- Keeps the winding's enamelled wire off the steel of a stator slot.
- Datum: motor axis, and the middle of the 60 mm core.
- Slot: straight flanks, 3.6 mm apart at 26 mm radius and 6.5 mm apart at 37 mm, where it ends in 2 mm corners. A 2.2 mm mouth opens inward.
- Contents: 100 wires, 0.53 mm over the enamel. They need about 40 mm² to be drawn in easily.
- A separate closing strip slides in under the mouth and laps inside this part by 3 mm.
- 190 V supply; at least 3 mm along the surface from wire to steel at each end.
- Winding at about 100 °C; a switch cuts the supply at 150 °C.
- Varnished in place.
- 24 per motor, 120,000 a year.

A film creased into a U covers both flanks and the floor in one piece, with no seam beside the wire. It follows the slot from the floor up to the tooth tips at 26 mm radius, where the closing strip takes over.

PET film 0.35 mm thick leaves about 41 mm² for the wires once the closing strip is in. The section is the same throughout, so preformed film only has to be cut to length. That length is 66 mm: the core plus 3 mm standing out at each end for the surface path.

PET suits the 100 °C winding but is good for only about 130 °C over time. The switch doesn't protect it between there and 150 °C; a class F laminate of the same shape would stand that heat.

CAD program (CadQuery, mm):

```python
"""Slot liner."""

import math
import cadquery as cq

SHEET_T, SHEETS = 0.5, 120
SLOTS = 24
SLOT_TOP = 26
SLOT_FLOOR = 37
SLOT_CORNER = 2
TOOTH_W = 3.2
FILM_T = 0.35
LINER_OUT = 3
STACK_L = SHEETS * SHEET_T
SLOT_PITCH = 360 / SLOTS


def slope(degrees):
    return math.tan(math.radians(degrees))


def mirrored(half):
    """The corners of an outline that is symmetric about x."""
    return [(x, -y) for x, y in half] + half[::-1]


def slot_flank(r, inset=0):
    """A point on the flank of a stator slot between parallel teeth, or so far inside it."""
    return r, r * slope(SLOT_PITCH / 2) - (TOOTH_W / 2 + inset) / math.cos(math.radians(SLOT_PITCH / 2))


def slot_fill(inset=0):
    """A solid that fills the slot, rounded at the floor, or so far inside it."""
    length = STACK_L + 2 * LINER_OUT
    return (
        cq.Workplane("XY", origin=(0, 0, -length / 2))
        .polyline(mirrored([slot_flank(SLOT_TOP, inset), slot_flank(SLOT_FLOOR - inset, inset)]))
        .close()
        .extrude(length)
        .edges("|Z and >X")
        .fillet(SLOT_CORNER - inset)
    )


liner = slot_fill().cut(slot_fill(FILM_T))

result = liner
```
